This is the lower half of the housing of a benchtop laboratory heater. It carries the mains parts and stands on four feet. Measure forward from the rear wall's outer face, up from the floor's underside, and sideways from the centre line.

- A cover drops over it. Its side walls are 217.6 mm apart inside, and its top's underside is 122.8 mm up. Each side has 4 mm holes for M3 screws at (forward, up): (17, 7), (7, 18), (7, 108), (206, 7), (220.6, 18), (206.4, 108).
- The cover and the hot parts on it weigh about 5 kg.
- Feet with M5 screws: 27 and 202 forward, 84 to each side.
- Rear: C14 inlet, opening 27.5 x 31, centre 23 up, M3 screws 36 apart; a relay's heat sink, M3 screws 55 apart, 80 up.
- Front, leaning back 9°: a 48 x 48 controller to IEC 61554 and a 19.2 x 22 snap-in switch.
- Seven M4 fixing points on the floor for earth and cables.
- Dry indoor air; 300 a year.

Everything here mounts on three faces, so one folded sheet can form floor, rear and front. It is 1.2 mm DC01, laser cut, bent and powder coated. At 300 a year no press tool is needed.

The body is 217 mm wide, which leaves 0.3 mm a side inside the cover for powder and scatter in the bends. The walls end 0.4 mm under the cover's top.

The cover's screws need something to bite on at the open sides. Flanges 15 mm deep run along the floor and up both walls, with 4.2 mm holes for M3 clinch nuts. Their ends are mitred in the lower corners, so that they do not meet there. A further lip stiffens the top edge of each wall.

The floor has 6.4 mm holes for the feet's clinch nuts and seven 4 mm holes for pressed-in studs. The controller's opening is 45.3 mm square, inside the standard's 45 to 45.6.

The part in FreeCAD (millimetres):

```python
"""Chassis. x points to the rear and z up. The origin is on the centre line, 109 forward of the rear wall's outer face and 18 below the floor's underside."""

import FreeCAD as App
import Part
from FreeCAD import Vector
from math import cos, radians, sin, tan

CLEAR = {3: 3.4, 4: 4.5, 5: 5.5}  # clearance holes
CLINCH = {3: (4.2, 6.3, 1.5), 4: (5.4, 7.9, 2), 5: (6.4, 8.7, 2)}  # clinch nuts: shank, body, height
SEAM = 0.4


def frame(origin, z, x):
    return App.Placement(origin, App.Rotation(x, z.cross(x), z, "ZXY"))


def at(x, y, turn=0):
    """A place in a frame's own plane, turned about its normal."""
    return App.Placement(Vector(x, y, 0), App.Rotation(Vector(0, 0, 1), turn))


SIDE, STEEL = 220, 1.2
FOOT_H = 18
FEET = [(x, y) for x in (-93, 82) for y in (-84, 84)]
HOUSING_H, HOUSING_L, SLOPE = 124, 237, 9
NOSE = SIDE / 2 - HOUSING_L  # the cover's lower front corner
REAR = SIDE / 2 - 1  # the chassis' rear face
FRONT = NOSE + 5.5  # foot of its front face
CHASSIS_W = SIDE - 2 * STEEL - 0.6
LIP, MITRE, SCREW_IN = 15, 15, 7  # its flanges
SCREW_ROWS, FLOOR_SCREWS = (18, 108), (92, -97)  # above the floor; along it
COVER_SCREWS = [(FLOOR_SCREWS[0], FOOT_H + SCREW_IN), *[(REAR - SCREW_IN, FOOT_H + h) for h in SCREW_ROWS],
                (FLOOR_SCREWS[1], FOOT_H + SCREW_IN), *[(FRONT + h * tan(radians(SLOPE)) + SCREW_IN, FOOT_H + h) for h in SCREW_ROWS]]
PANEL = frame(Vector(FRONT, 0, FOOT_H), Vector(-cos(radians(SLOPE)), 0, sin(radians(SLOPE))), Vector(0, -1, 0))
INLET = frame(Vector(REAR, 0, FOOT_H + 23), Vector(1, 0, 0), Vector(0, 1, 0))
INLET_PITCH = 36
INLET_CUT = (27.5, 31)
SINK_Z, SINK_PITCH = FOOT_H + 80, 55
SINK = frame(Vector(REAR - STEEL, 0, SINK_Z), Vector(-1, 0, 0), Vector(0, 0, 1))
CONTROLLER, CONTROLLER_CUT = PANEL * at(-30, 68), 45.3  # IEC 61554, 48 x 48
SWITCH = PANEL * at(50, 68, 90)
SWITCH_CUT = (19.2, 22)
STUD_D = 4
FLOOR_STUD = (50, 40)
CLIP_BORE = 6
CLIP_REACH = 8
TRUNK_Y = -70  # the mains run along the floor, on the switch's side
FLOOR_CLIPS = {(32, TRUNK_Y - CLIP_REACH - CLIP_BORE / 2): -90, (-8, 77): 85, (-34, 81): -100}  # stud and turn: mains, heater's loop, sensor's loop
TIE_REACH = 12
PLUG_X, PLUG_Y, PLUG_ROOM = 5, -13, 35  # the heater's plug pair lies on the floor, with room for fingers up to each tie
TIE_MOUNTS = {(-22, TRUNK_Y - TIE_REACH): -90, **{(PLUG_X - TIE_REACH, PLUG_Y + s * PLUG_ROOM): 180 for s in (-1, 1)}}  # mains, socket, plug


def edge_at(origin, outward, inside):
    """Where a bend starts on a sheet's outer face: x along it, y outward, z to the inside of the bend."""
    return frame(origin, inside, outward.cross(inside))


def beyond(edge, t, angle=90):
    """Where that bend ends. Every bend has an inside radius of one thickness."""
    return edge * App.Placement(Vector(0, 0, 0), App.Rotation(Vector(1, 0, 0), angle), Vector(0, 0, 2 * t))


def flange(edge, t, width, height, rake=(0, 0), radius=1, angle=90):
    """A bend and its flat. Rake draws its far corners in."""
    half = width / 2
    profile = Part.makePolygon([Vector(-half, 0, 0), Vector(half, 0, 0), Vector(half, 0, t), Vector(-half, 0, t), Vector(-half, 0, 0)])
    bent = Part.Face(profile).revolve(Vector(0, 0, 2 * t), Vector(1, 0, 0), angle)
    outline = Part.makePolygon([Vector(-half, 0, 0), Vector(half, 0, 0), Vector(half - rake[1], height, 0),
                                Vector(rake[0] - half, height, 0), Vector(-half, 0, 0)])
    flat = Part.Face(outline).extrude(Vector(0, 0, t))
    if radius:
        corners = [e for e in flat.Edges
                   if abs(e.CenterOfMass.z - t / 2) < 1e-3 and e.CenterOfMass.y > height - 1e-3]
        flat = flat.makeFillet(radius, corners)
    flat = flat.transformed(beyond(App.Placement(), t, angle).toMatrix())
    return bent.fuse(flat).transformed(edge.toMatrix())


def hole(place, diameter):
    """A round cutter through the sheet."""
    return Part.makeCylinder(diameter / 2, 4 * STEEL, Vector(0, 0, -2 * STEEL)).transformed(place.toMatrix())


def window(place, width, height, radius=0):
    """A rectangular cutter through the sheet."""
    cutter = Part.makeBox(width, height, 4 * STEEL, Vector(-width / 2, -height / 2, -2 * STEEL))
    if radius:
        cutter = cutter.makeFillet(radius, [e for e in cutter.Edges if abs(e.CenterOfMass.z) < 1e-3])
    return cutter.transformed(place.toMatrix())


t, bend = STEEL, 2 * STEEL
wide, high, lip = CHASSIS_W - 2 * bend, HOUSING_H - t - SEAM, LIP - bend
steep, shallow = (bend * tan(radians(45 + s * SLOPE / 2)) for s in (1, -1))
start, end = FRONT + steep, REAR - bend
walls = [(edge_at(Vector(end, 0, FOOT_H), Vector(1, 0, 0), Vector(0, 0, 1)), high - 2 * bend, 90),
         (edge_at(Vector(start, 0, FOOT_H), Vector(-1, 0, 0), Vector(0, 0, 1)), high / cos(radians(SLOPE)) - steep - shallow, 90 + SLOPE)]

floor = Part.makeBox(end - start, wide, t, Vector(start, -wide / 2, FOOT_H))
flanges = []
for s in (-1, 1):
    side = edge_at(Vector((start + end) / 2, s * wide / 2, FOOT_H), Vector(0, s, 0), Vector(0, 0, 1))
    flanges.append(flange(side, t, end - start - 2 * SEAM, lip, rake=(MITRE, MITRE)))
for foot, long, angle in walls:  # rear and front, each with a lip under the cover and one at each side
    wall = beyond(foot, t, angle)
    flanges.append(flange(foot, t, wide, long, radius=0, angle=angle))
    flanges.append(flange(wall * at(0, long), t, wide - 2 * SEAM, lip, angle=180 - angle))
    for s, rake in ((-1, (MITRE, 0)), (1, (0, MITRE))):
        flanges.append(flange(wall * at(s * wide / 2, long / 2, -90 * s), t, long - 2 * SEAM, lip, rake=rake))
chassis = floor.multiFuse(flanges).removeSplitter()

cuts = [Part.makeCylinder(CLINCH[3][0] / 2, 2 * SIDE, Vector(x, -SIDE, z), Vector(0, 1, 0)) for x, z in COVER_SCREWS]
ground = App.Placement(Vector(0, 0, FOOT_H), App.Rotation())
cuts += [hole(ground * at(x, y), CLINCH[5][0]) for x, y in FEET]
cuts += [hole(ground * at(x, y), STUD_D) for x, y in (FLOOR_STUD, *FLOOR_CLIPS, *TIE_MOUNTS)]
cuts.append(window(INLET, *INLET_CUT, radius=2))
cuts += [hole(INLET * at(s * INLET_PITCH / 2, 0), CLEAR[3]) for s in (-1, 1)]
cuts += [hole(SINK * at(0, s * SINK_PITCH / 2), CLEAR[3]) for s in (-1, 1)]
cuts.append(window(CONTROLLER, CONTROLLER_CUT, CONTROLLER_CUT))
cuts.append(window(SWITCH, *SWITCH_CUT))

result = chassis.cut(cuts)
Part.show(result)
```
